A survey drone lands on a charging base; this is the base's top. Datum: the centre of its underside, x to the right.

- Closes a box of walls measuring 718 x 578 mm outside. M4 threads in the walls lie at x ±104 and ±312, y ±278, and at x ±348, y 0 and ±241.
- Carries four live contact plates, 92 x 116 x 3 mm with 3 mm corners, centred at x ±246, y ±105. A rubber patch 38 x 116 x 3 mm lies against each plate's inner edge. All must finish flush.
- Each plate has M3 screws at x ±223, 35 mm either side of its centre in y, and at x ±283 on its centreline. They need nuts below.
- Skids land along x ±255 with up to 164 N each. Ribs support the underside from x ±243 to ±265, over y ±180.
- Contacts carry 25.2 V; mains parts lie below, so V-0 is required.
- 40 a year.

The top must insulate four live plates, resist flame and let a skid slide across it. I rout it from 10 mm V-0 polycarbonate sheet, which needs no tool at 40 a year.

The outline is 720 x 580 mm, 1 mm beyond the walls all round. Fourteen M4 holes are countersunk to 9 mm, so no head catches a skid.

Each plate and its patch share one pocket, 130.4 x 116.4 mm and 3 mm deep. That gives 0.2 mm of play at each side and brings both flush. The pocket's 3 mm corners match those of the plates and suit a small cutter. Below it 7 mm of sheet remains for the M3 screws to clamp.

The skid lines lie over the ribs, so a landing on the mark squeezes the sheet there instead of bending it across the box. Plates on the same side stay 94 mm apart, with plastic between them.

The model, in build123d:

```python
"""Deck."""

from build123d import *

UP, DOWN = (0, 0, 1), (0, 0, -1)
ON = (Align.CENTER, Align.CENTER, Align.MIN)
CUT = Mode.SUBTRACT
CLEAR = {2.5: 2.9, 3: 3.4, 4: 4.5}
SINK_D = {3: 6.8, 4: 9}


def corners(x, y):
    return [(x, y), (-x, y), (-x, -y), (x, -y)]


BASE_W, BASE_D, BASE_CORNER = 720, 580, 5
SLAB_T = 10
RIM_INSET = 12
LONG_SCREWS = (-312, -104, 104, 312)
SHORT_SCREWS = (-241, 0, 241)
RIM_SCREWS = [(x, s * (BASE_D / 2 - RIM_INSET)) for s in (-1, 1) for x in LONG_SCREWS] + [(s * (BASE_W / 2 - RIM_INSET), y) for s in (-1, 1) for y in SHORT_SCREWS]
CONTACT_X, CONTACT_Y, CONTACT_SIZE, CONTACT_T = 246, 105, (92, 116), 3
CONTACT_HOLES = [(-23, -35), (-23, 35), (37, 0)]  # the first takes the plate's lead
PATCH_W, CONTACT_CORNER, POCKET_PLAY = 38, 3, 0.2
POCKET_X, POCKET_SIZE = CONTACT_X - PATCH_W / 2, (CONTACT_SIZE[0] + PATCH_W + 2 * POCKET_PLAY, CONTACT_SIZE[1] + 2 * POCKET_PLAY)  # plate and patch lie flush with the deck
CONTACT_SCREWS = [(s * (CONTACT_X + x), y + middle) for s in (1, -1) for middle in (-CONTACT_Y, CONTACT_Y) for x, y in CONTACT_HOLES]


def facing(at, way=UP):
    """A place at that point with its z axis along way."""
    return Location(Plane(origin=at, z_dir=way))


def through_holes(spots, d, start=-100, depth=200):
    with Locations(*[(x, y, start) for x, y in spots]):
        Cylinder(d / 2, depth, align=ON, mode=CUT)


def countersink(at, way, d, sink):
    with Locations(facing(at, way)):
        Cone(sink / 2, d / 2, (sink - d) / 2, align=ON, mode=CUT)


def slab(size, corner, height):
    with BuildPart() as body:
        with BuildSketch():
            RectangleRounded(*size, corner)
        extrude(amount=height)
    return body.part


with BuildPart() as deck:
    add(slab((BASE_W, BASE_D), BASE_CORNER, SLAB_T))
    through_holes(RIM_SCREWS, CLEAR[4])
    for x, y in RIM_SCREWS:
        countersink((x, y, SLAB_T), DOWN, CLEAR[4], SINK_D[4])
    with BuildSketch(Plane.XY.offset(SLAB_T)):
        with Locations(*corners(POCKET_X, CONTACT_Y)):
            RectangleRounded(*POCKET_SIZE, CONTACT_CORNER)
    extrude(amount=-CONTACT_T, mode=CUT)
    through_holes(CONTACT_SCREWS, CLEAR[3])

result = deck.part
```
